Job: the load-bearing half of a robot's upper arm, which joins two parallel joints 281 mm apart. z runs from the shoulder axis to the elbow axis; y runs along both axes, and the joints lie on your +y side.

- Shoulder output: face at y = −56.5. Elbow output: face at y = −52.5. Each is 58 mm across, with eight M4 threads on a 46 mm circle, a 3 mm dowel on that circle 2.5 mm proud, on the −z side midway between two threads, and cables through a 12 mm bore.
- Fixed housings round them reach y = −53.5 (shoulder) and −49.5 (elbow), each within about 60 mm of its axis. They turn past you.
- The forearm, 78 mm thick, swings by with its side at y = −39.
- A closing half meets you at y = −70.5.

A blocked arm gives 107 N m, either as bending at the shoulder or as twist along the arm. Cables run lengthwise inside. Annual quantity 200.

The brief asks for a long, curved, stiff half-tube with two accurate faces. I sand-cast a trough in A356 with 3.5 mm walls, then mill the joint faces and the seam. It opens toward the seam and its bosses have 3° of draft, so the pattern lifts out.

At each joint a pad with a 7 mm web takes eight M4 × 14 screws, which leaves 7 mm in the output. A 58 mm recess centres the pad, and the dowel stands in a slot.

The inner side is set back to clear the housings: to y = −54.5 round the shoulder, 1 mm off its face, and to −55.5 out to 95 mm from the elbow. There an 87 mm collar reaches back up to the output.

A trough alone twists easily, so the closing half has to work with it. Four screws pass through recessed pockets along the sides, two more near each joint thread into bosses, and two dowels line up the seam.

The part in build123d (millimetres):

```python
"""Arm inner shell."""

import math
from functools import cache
from types import SimpleNamespace
from build123d import *

UPPER_ARM = 281
WALL = 3.5
EDGE = 0.3
SLIP = 0.04
GAP = 1  # between two links
PITCHES = {2: 0.4, 2.5: 0.45, 3: 0.5, 4: 0.7, 6: 1, 20: 1.5}
CLEAR = {2: 2.4, 2.5: 2.9, 3: 3.4, 4: 4.5, 6: 6.6}
DOWEL_D = 3
DOWEL_L = 6
DOWEL_SLOT_W, DOWEL_SLOT_L = DOWEL_D + SLIP, 3.6  # a dowel that only clocks a piece stands in a slot, which points at the pilot or the other dowel
OUTPUT_FACE = 3
SPIGOT = 1.5
LIP = 0.8
BEARINGS, BEARING_W = {"6700": (5, 6.1, 7.5), "6702": (7.5, 8.9, 10.5), "6704": (10, 11.6, 13.5)}, 4  # radii of bore, inner ring and outside
SEAL_H = 3
BRAKE_PILOT = 2.8
BOARD_T = 1.6
BOARD_GAP = 4.8
MOUNT_AT = 22.5
TIE_SCREW = 2.5
GROMMET_RIM = 2
LEAD_D = 1.4
POWER = SimpleNamespace(series="Molex Pico-Lock 2.0, side entry, 250 V 5 A a contact", pitch=2, length=8, sides=4, high=2)
SIGNAL = SimpleNamespace(series="JST GH, side entry, 50 V 1 A", pitch=1.25, length=7, sides=3.25, high=4.25)
FINE = SimpleNamespace(series="JST SH, top entry, 50 V 1 A", pitch=1, length=2.9, sides=2, high=6.3)
PLUGS = {"Two-way power plug": (POWER, 2), "Four-way power plug": (POWER, 4), "Six-way power plug": (POWER, 6),
         "Signal plug": (SIGNAL, 4), "Brake plug": (FINE, 2), "Button plug": (FINE, 4)}


def module(**sizes):
    """A joint module's sizes, and the levels along its axis that follow from them."""
    m = SimpleNamespace(**sizes)
    m.journal_r, m.ring_r, m.bearing_r = BEARINGS[m.bearing]
    m.tube_r, _, m.tube_bearing_r = BEARINGS[m.tube_bearing]
    m.hub_seat_r, m.nose_r, m.tail_r, m.shaft_bore_r = m.journal_r - 0.5, m.journal_r - 1, m.journal_r - 0.75, m.tube_r + 0.5
    m.race_end, m.flange_back, m.cup_end = -m.race_l, -m.flange_l, -m.race_l - m.cup_l
    m.nose, m.cam_front = m.cup_end - 0.5, m.cup_end + m.cam_w
    m.gear_back, m.boss_front, m.boss_r = m.nose - SPIGOT, m.nose + m.seal_w, m.journal_r + SEAL_H + 1.1
    m.cam_web = m.boss_front + 0.5
    m.hub_front = m.cam_web + m.cam_hub
    m.seat_front = m.nose - LIP
    m.seat_back = m.seat_front - BEARING_W
    m.stack_front = m.seat_back - 1.2
    m.wall_back, m.stack_back = m.stack_front + m.winding + 0.5, m.stack_front - m.stack
    m.journal_back, m.plate_front = m.stack_back - LIP - BEARING_W, m.stack_back - m.winding - 0.5
    m.housing_back = m.plate_front - SPIGOT
    m.brake_seat = m.housing_back - m.plate_t
    m.plate_back, m.brake_back = m.brake_seat - BRAKE_PILOT, m.brake_seat - m.brake_l
    m.brake_hub, m.disc_front = m.brake_seat - 0.3, m.brake_seat - 1.4
    m.tail, m.shaft_end, m.tube_bearing_back, m.code_seat = (m.brake_back + z for z in (5.3, 2.8, -1.6, -1.2))
    m.board = m.brake_back - BOARD_GAP
    m.board_top, m.tube_end = m.board - BOARD_T, m.board + 1.3
    m.ledge_back, m.ledge_r = m.flange_back - m.ledge, m.motor_r + 0.5
    m.post_r, m.brake_screw_r = (m.stator_r + m.motor_r) / 2, m.brake_r - 3
    m.lay_r = LEAD_D / 2 / math.sin(math.pi / m.leads)  # the bus's leads lie side by side on this circle
    m.bundle_r = m.lay_r + LEAD_D / 2
    m.tied_r = m.motor_r + m.bundle_r + 0.2
    m.motor_ways = PLUGS[m.plugs["motor"][0]][1]
    return m


LARGE = module(
    name="Large", gear=20, watts=200, rated=49, peak=107, brake_nm=0.8,
    gear_r=41, flange_l=28, race_l=9, cup_r=26, cup_l=26, cam_w=8, cam_hub=6.5, seal_w=4, pilot_r=26.6,
    mount_r=36, mount_screw=(4, 30), mount_sink=5, ledge=8,
    output_r=29, output_bolt_r=23, output_screw=(4, 12), output_web=4, dowel_r=23, cable_hole_r=8,
    motor_r=31.5, stator_r=26, stator_bore_r=19, slots=18, stack=19, winding=2.5, bearing="6704", rotor_seat_r=11.5, tube_bearing="6702", tube_bore_r=6,
    tie_screw=(TIE_SCREW, 40), plate_t=2.5, brake_r=24, brake_l=10, brake_hex=22, brake_screw=(2.5, 10), brake_sink=3.5,
    board_r=31, board_screw=(2.5, 6), lead_r=27.5, leads=6, lay_at=210, motor_leads=6,
    plugs={"power in": ("Four-way power plug", -10.5, -24, -90), "signal in": ("Signal plug", 8, -25, -90), "wrist": ("Two-way power plug", 18, -19.5, -90),
           "power out": ("Four-way power plug", -14, 4, 0), "signal out": ("Signal plug", -14, -8, 0), "motor": ("Six-way power plug", 23, 0, 0)},
    rim_plugs={"brake": ("Brake plug", 200)},
    grams=dict(spline=340, flex=215, cam=68, rollers=14, stator=130, magnet=95, brake=95, disc=4, hub=3))
SMALL = module(
    name="Small", gear=14, watts=80, rated=9, peak=25, brake_nm=0.25,
    gear_r=31.5, flange_l=23, race_l=6.5, cup_r=18, cup_l=20.5, cam_w=6, cam_hub=4, seal_w=3, pilot_r=19.5,
    mount_r=27.5, mount_screw=(3, 25), mount_sink=4, ledge=7,
    output_r=20, output_bolt_r=13, output_screw=(3, 10), output_web=4, dowel_r=16.8, cable_hole_r=6,
    motor_r=24.25, stator_r=19, stator_bore_r=11.8, slots=12, stack=12, winding=2.5, bearing="6702", rotor_seat_r=8.75, tube_bearing="6700", tube_bore_r=4,
    tie_screw=(TIE_SCREW, 30), plate_t=2, brake_r=18.5, brake_l=9, brake_hex=17, brake_screw=(2, 10), brake_sink=2.2,
    board_r=24, board_screw=(2, 5), lead_r=22, leads=4, lay_at=90, motor_leads=3,
    plugs={"power in": ("Two-way power plug", 8.3, -18, -90), "signal in": ("Signal plug", -8, -19.5, -90),
           "power out": ("Two-way power plug", -13, 2.5, 0), "signal out": ("Signal plug", -12.5, -7.5, 0), "motor": ("Four-way power plug", 17.5, 0, 0)},
    rim_plugs={"brake": ("Brake plug", 200), "buttons": ("Button plug", 248)},
    grams=dict(spline=190, flex=95, cam=28, rollers=5, stator=60, magnet=14, brake=48, disc=2, hub=2))
SHOULDER_BAND = SimpleNamespace(r=52.5, spigot_r=47, cup_r=41, lip_r=53.4, lip_t=3, screw=(4, 10))
FOREARM_BAND = SimpleNamespace(r=39, spigot_r=34.5, cup_r=28.75, lip_r=39.7, lip_t=2.5, screw=(3, 8))
SHOULDER = SimpleNamespace(
    rows=((-52.5, -56, 52.5, -56, 52.5, 2, 2), (-52.5, -54.5, 52, -28, 53, 2, 2), (-52.5, -53, 50, -2, 53.5, 2, 2),
          (-52.6, -51.5, 46.5, 28.5, 53.5, 2.05, 2), (-52.8, -50, 43, 50, 52.5, 2.15, 2.1), (-53, -49, 22, 50.5, 52.5, 2.1, 2.2),
          (-53.1, -48, -3, 51, 51.5, 2.05, 2.2), (-53.3, -47, -30, 51, 49, 2, 2.15), (-53.5, -46, -53.5, 46, 46, 2, 2)),
    module=LARGE, band=SHOULDER_BAND, cover=(19, 32, -48.3), trim=2.5, screws=((33, 34), (41.5, -30)), screw_seat=27.5)
ELBOW = SimpleNamespace(
    rows=((-39, 60, 39, 60, 39, 2, 2), (-42, 56, 49, 39, 44, 1.95, 2), (-44, 53, 54, 13, 49.5, 1.9, 2),
          (-46, 50, 51, -20, 51.5, 2, 2), (-47, 48.5, 44, -44, 51.5, 2.05, 2.15), (-48, 47, 21, -52, 51.5, 2.1, 2.3),
          (-48.7, 46.2, -1, -58, 50.5, 2.05, 2.35), (-49.2, 45.5, -26, -53, 47.5, 2, 2.2), (-49.5, 45, -49.5, -45, 45, 2, 2)),
    module=LARGE, band=FOREARM_BAND, cover=(19, 31, 51.3), trim=2.5, screws=((37, 26), (32.5, -33.5)), screw_seat=27.5)
HEAD = SimpleNamespace(
    rows=((-39, -38, 39, -38, 39, 2, 2), (-39.2, -37.6, 50, -23, 39, 2.05, 2.1), (-39.4, -37.2, 59, -4, 40, 2.1, 2.2),
          (-39.6, -36.8, 54, 15, 40, 2.1, 2.2), (-39.8, -36.5, 40, 30, 39.5, 2.1, 2.15), (-40, -36.1, 17, 34.5, 39, 2.1, 2.05),
          (-40.2, -35.7, -4, 37, 38, 2.05, 2), (-40.4, -35.4, -22, 38, 36.5, 2, 2), (-40.5, -35.3, -40.5, 35.3, 35.3, 2, 2)),
    module=SMALL, band=FOREARM_BAND, cover=(24.5, 34, -40.5), trim=2, screws=((33.5, -3.5),), screw_seat=32)
for h in (SHOULDER, ELBOW, HEAD):
    h.inlet, h.outlet = h.rows[0][1], h.rows[-1][0]
    h.way = math.copysign(1, h.inlet)
    h.clock = 90 * h.way  # the module's +y side looks to the neck
    h.screw_spots = [(side * x, z) for x, z in h.screws for side in (1, -1)]
ARM_ROWS = ((0, 46, 43.5, 2.3, 16), (28, 46, 43.5, 2.3, 16), (84, 40, 44, 2.45, 14), (140, 35.7, 45, 2.5, 14.5),
            (197, 35.5, 45, 2.5, 16), (253, 44.5, 43.5, 2.5, 16), (UPPER_ARM, 44.5, 43.5, 2.5, 16))
ARM_WIDEST = -57
ARM_SEAM = -70.5
ARM_BELLY_N = 2.5
ARM_FACE = (SHOULDER.outlet - GAP, ELBOW.outlet - GAP)  # the arm's faces at shoulder and elbow; the outputs bear 2 mm deeper, on the floors of their recesses
ARM_STEPS = ((0, ARM_FACE[0], 58.5), (UPPER_ARM, -55.5, 95))  # the inner side is set back: about z, to y, out to this radius
ARM_STEP_RUN, ARM_BLEND, ARM_COLLAR_R = 9, 3, 43.6
ARM_SCREWS = [(side * x, z) for x, z in ((27, 79.5), (28.5, 228)) for side in (1, -1)]
ARM_SCREW = (4, 14)
ARM_POCKET = 11
ARM_POCKET_EDGE = 0.8
ARM_SCREW_SEAT = -65
ARM_DOWELS, ARM_PAD_R, ARM_WEB = [(30, 150), (-30, 150)], 33, 7
ARM_TIES = [(side * 29, z) for z in (0, UPPER_ARM) for side in (1, -1)]  # screws that come through the closing half at each joint, so that both shells carry the joints' moment
ARM_TIE = (4, 20)
ARM_TIE_THREAD = 9.5
SPOT_FACE_D = 8
SPOT_FACE = 1.5


def half_section(points, plane=Plane.XZ):
    """The closed outline of a turned shape, from (r, z) corners; a third number chamfers the corner."""
    with BuildSketch(plane) as section:
        Polygon(*eased(points), align=None)
    return section.sketch


def eased(points):
    """The corners of a closed outline, with each chamfer drawn out as two."""
    out = []
    for k, (r, z, *size) in enumerate(points):
        for other in (points[k - 1], points[(k + 1) % len(points)]) if size else ():
            share = size[0] / math.dist((r, z), other[:2])
            out.append((r + (other[0] - r) * share, z + (other[1] - z) * share))
        out += [] if size else [(r, z)]
    return out


def turned(points):
    return Solid.revolve(half_section(points).face(), 360, Axis.Z)


def block(x0, x1, y0, y1, z0, z1):
    return Solid.make_box(abs(x1 - x0), abs(y1 - y0), abs(z1 - z0), Plane((min(x0, x1), min(y0, y1), min(z0, z1))))


def polar(r, angle):
    return r * math.cos(math.radians(angle)), r * math.sin(math.radians(angle))


def circle_of(r, count, first, z=0, down=False):
    """Places on a bolt circle; down: their z points the other way."""
    return [Location((*polar(r, first + 360 * k / count), z), (180 * down, 0, 0)) for k in range(count)]


def across(y, side=-1, x=0, z=0):
    """A place whose z points along -y, or along +y, and whose x points down."""
    return Plane((x, y, z), x_dir=(0, 0, -1), z_dir=(0, side, 0)).location


class Bore(BasePartObject):
    """A hole from each place down its -z, with a counterbore (across, deep) or a countersink (across) that is open for `above` over the place."""

    def __init__(self, d, depth, counterbore=None, countersink=None, above=0.5):
        wide, deep = counterbore or (countersink or d, 0)
        mouth = [(d / 2, -deep - bool(countersink) * (wide - d) / 2), (wide / 2, -deep)] if wide > d else []
        super().__init__(turned([(0, -depth), (d / 2, -depth), *mouth, (wide / 2, above), (0, above)]), mode=Mode.SUBTRACT)


class BlindHole(BasePartObject):
    """A tapped or reamed hole; the drill runs on past it and ends in its point."""

    def __init__(self, d, depth, tapped=True, above=0.5):
        core, floor = drill_for(d, tapped) / 2, -depth - run_on(d, tapped)
        point = floor - core / math.tan(math.radians(59))
        super().__init__(turned([(0, point), (core, floor), (core, -depth), (d / 2, -depth), (d / 2, above), (0, above)]), mode=Mode.SUBTRACT)


class DowelSlot(BasePartObject):
    """A blind slot from each place down its -z, along its x."""

    def __init__(self, depth=DOWEL_L / 2):
        with BuildSketch(Plane.XY.offset(-depth), mode=Mode.PRIVATE) as slot:
            SlotOverall(DOWEL_SLOT_L, DOWEL_SLOT_W)
        super().__init__(Solid.extrude(slot.sketch.face(), (0, 0, depth + 0.5)), mode=Mode.SUBTRACT)


def drill_for(d, tapped=True):
    return round(d - PITCHES[d], 2) if tapped else round(d - 0.2, 1)


def run_on(d, tapped=True):
    return 2 * PITCHES[d] if tapped else 0.8


def faired(rows, s):
    """The row at s, from 0 to 1, on the cubic B-spline that the rows control."""
    padded = [[2 * a - b for a, b in zip(*rows[:2])], *rows, [2 * b - a for a, b in zip(*rows[-2:])]]
    k = min(max(int(s * (len(rows) - 1)), 0), len(rows) - 2)
    t = s * (len(rows) - 1) - k
    weights = ((1 - t) ** 3, 3 * t**3 - 6 * t * t + 4, -3 * t**3 + 3 * t * t + 3 * t + 1, t**3)
    return [sum(w * v for w, v in zip(weights, column)) / 6 for column in zip(*padded[k:k + 4])]


def oval(turn, fullness):
    """A point of the unit superellipse: fullness 2 is a circle, 3 is squarer."""
    c, s = math.cos(turn), math.sin(turn)
    r = (abs(c) ** fullness + abs(s) ** fullness) ** (-1 / fullness)
    return c * r, s * r


def half_outline(points):
    """A smooth curve that leaves the middle plane x = 0 square to it, and comes back likewise."""
    ways = [(points[1][0] * 1.01, 0, 0), (-points[-2][0] * 1.01, 0, 0)]
    return Edge.make_spline(points, ways, parameters=list(range(len(points))), scale=False)


def skinned(outlines, ends):
    """The solid inside a loft through half outlines, its mirror image, and the faces that close its ends."""
    side = Shell.make_loft([Wire([edge]) for edge in outlines]).face()
    return Solid(Shell([side, side.mirror(Plane.YZ), *ends]))


def limb(sections):
    """A body lofted along z, with ends turned about y. Sections: z, half width, y of the widest line, and (height, fullness) toward -y and +y."""
    outlines = []
    for z, half, widest, *sides in sections:
        points = []
        for j in range(17):
            height, fullness = sides[j > 8]
            u, v = oval(j * math.pi / 16, fullness)
            points.append((v * half, widest - u * height, z))
        outlines.append(half_outline(points))
    ends = [Face.revolve(outlines[k], 180, Axis((0, 0, sections[k][0]), (0, way, 0))) for k, way in ((0, 1), (-1, -1))]
    return skinned(outlines, ends)


@cache
def arm_body(wall=0):
    rows = [faired(ARM_ROWS, k / 12) for k in range(13)]
    return limb([(z, half - wall, ARM_WIDEST, (high - wall, n), (deep - wall, ARM_BELLY_N)) for z, half, high, n, deep in rows])


def output_slot(m):
    """Where the floor of the pilot recess takes the output's dowel."""
    return circle_of(m.dowel_r, 1, 0, OUTPUT_FACE, down=True)[0]


ARM_ENDS = ((0, -1), (UPPER_ARM, 1))  # each axis, and the way to its tip


def step_back(z, y, r, wall=0):
    """What is taken off the arm's inner side about a joint, so that it clears the housing."""
    top, r, y = -39, r + wall, y - wall
    with BuildSketch(Plane.XY.offset(z)) as section:
        with BuildLine():
            rise = Spline((r - 1, y), (r + ARM_STEP_RUN, top), tangents=((1, 0), (1, 0.45)), tangent_scalars=(0.7, 0.7))
            Polyline(rise @ 1, (r + ARM_STEP_RUN, 0), (0, 0), (0, y), rise @ 0)
        make_face()
    return Solid.revolve(section.sketch.face(), 360, Axis((0, 0, z), (0, 1, 0)))


def tapered_post(r, y0, y1, x, z):
    """A boss with 3 degrees of draft, of radius r at its tip y0."""
    return Solid.make_cone(r, r + abs(y1 - y0) * math.tan(math.radians(3)), abs(y1 - y0), Plane((x, y0, z), z_dir=(0, y1 - y0, 0)))


@cache
def inner_shell_body():
    with BuildPart() as body:
        add(arm_body())
        add([step_back(*step) for step in ARM_STEPS], mode=Mode.SUBTRACT)
        rims = [edge for edge in body.edges().filter_by(GeomType.BSPLINE) if edge.bounding_box().min.Y > ARM_WIDEST and abs((edge @ 0.3).X) > 1]
        fillet(rims, ARM_BLEND)
        add(tapered_post(ARM_COLLAR_R, ARM_FACE[1], ARM_STEPS[1][1] - ARM_BLEND - 1, 0, UPPER_ARM))
    return body.part


@cache
def inner_shell_room():
    """A trough that opens toward the seam, round the pads for the joints' screws and the bosses."""
    sections = []
    for z, half, high, n, deep in (faired(ARM_ROWS, k / 12) for k in range(13)):
        at_seam = half * (1 - ((ARM_WIDEST - ARM_SEAM) / high) ** n) ** (1 / n)
        sections.append((z, at_seam - WALL, ARM_SEAM - 5, (10, 2), (ARM_WIDEST + deep - WALL - ARM_SEAM + 5, 4)))
    solid = [step_back(*step, wall=WALL) for step in ARM_STEPS]
    solid += [tapered_post(ARM_PAD_R, arm_pad(k) - SPOT_FACE, -50, 0, z) for k, (z, _) in enumerate(ARM_ENDS)]
    solid += [tapered_post(ARM_POCKET / 2 + 2.5, ARM_SEAM - 10, -40, x, z) for x, z in ARM_SCREWS]
    solid += [tapered_post(4, ARM_SEAM - 10, -40, x, z) for x, z in ARM_DOWELS + ARM_TIES]
    return limb(sections).cut(*solid)


def arm_pad(end):
    """The level that the screws of the shoulder's output (0) or the elbow's (1) bear on."""
    return ARM_FACE[end] + GAP - OUTPUT_FACE - ARM_WEB


def output_mount(m, web):
    """Cuts the pilot recess and the cable's hole of a link that is screwed to a module's output."""
    top = OUTPUT_FACE + web
    return turned([(0, GAP - 1), (m.output_r + EDGE, GAP - 1), (m.output_r + EDGE, GAP), (m.output_r, GAP + EDGE), (m.output_r, OUTPUT_FACE),
                   (m.cable_hole_r, OUTPUT_FACE), (m.cable_hole_r, top - 1), (m.cable_hole_r + 2, top + 1), (0, top + 1)])


def point(frame, *xyz):
    return [round(v, 3) for v in (frame * Pos(*xyz)).position]


m = LARGE
with BuildPart() as shell:
    add(inner_shell_body())
    add(block(-60, 60, ARM_SEAM, -120, -60, UPPER_ARM + 60), mode=Mode.SUBTRACT)
    add(inner_shell_room(), mode=Mode.SUBTRACT)
    for k, (z, _) in enumerate(ARM_ENDS):
        with Locations(across(ARM_FACE[k] + GAP, z=z)):
            add(output_mount(m, ARM_WEB), mode=Mode.SUBTRACT)
            with Locations(circle_of(m.output_bolt_r, 8, MOUNT_AT, OUTPUT_FACE + ARM_WEB)):
                Bore(CLEAR[ARM_SCREW[0]], ARM_WEB + 0.5, counterbore=(SPOT_FACE_D, 0), above=SPOT_FACE + 1)
            with Locations((0, 0, OUTPUT_FACE + ARM_WEB)):
                Bore(2 * m.cable_hole_r, 1, counterbore=(2 * (m.cable_hole_r + GROMMET_RIM + 1), 0), above=SPOT_FACE + 1)
            with Locations(output_slot(m)):
                DowelSlot()
    with Locations([across(ARM_SEAM, -1, x, z) for x, z in ARM_TIES]):
        BlindHole(ARM_TIE[0], ARM_TIE_THREAD)
    with Locations([across(ARM_SCREW_SEAT, 1, x, z) for x, z in ARM_SCREWS]):
        Bore(CLEAR[ARM_SCREW[0]], 7, counterbore=(ARM_POCKET, 0), above=30)
    with Locations([across(ARM_STEPS[1][1], 1, x, z) for x, z in ARM_SCREWS[2:]]):
        Bore(ARM_POCKET, 2, countersink=ARM_POCKET + 2 * ARM_POCKET_EDGE)
    with Locations([across(ARM_SEAM, -1, x, z) for x, z in ARM_DOWELS]):
        BlindHole(DOWEL_D, DOWEL_L / 2, tapped=False)

result = shell.part
```
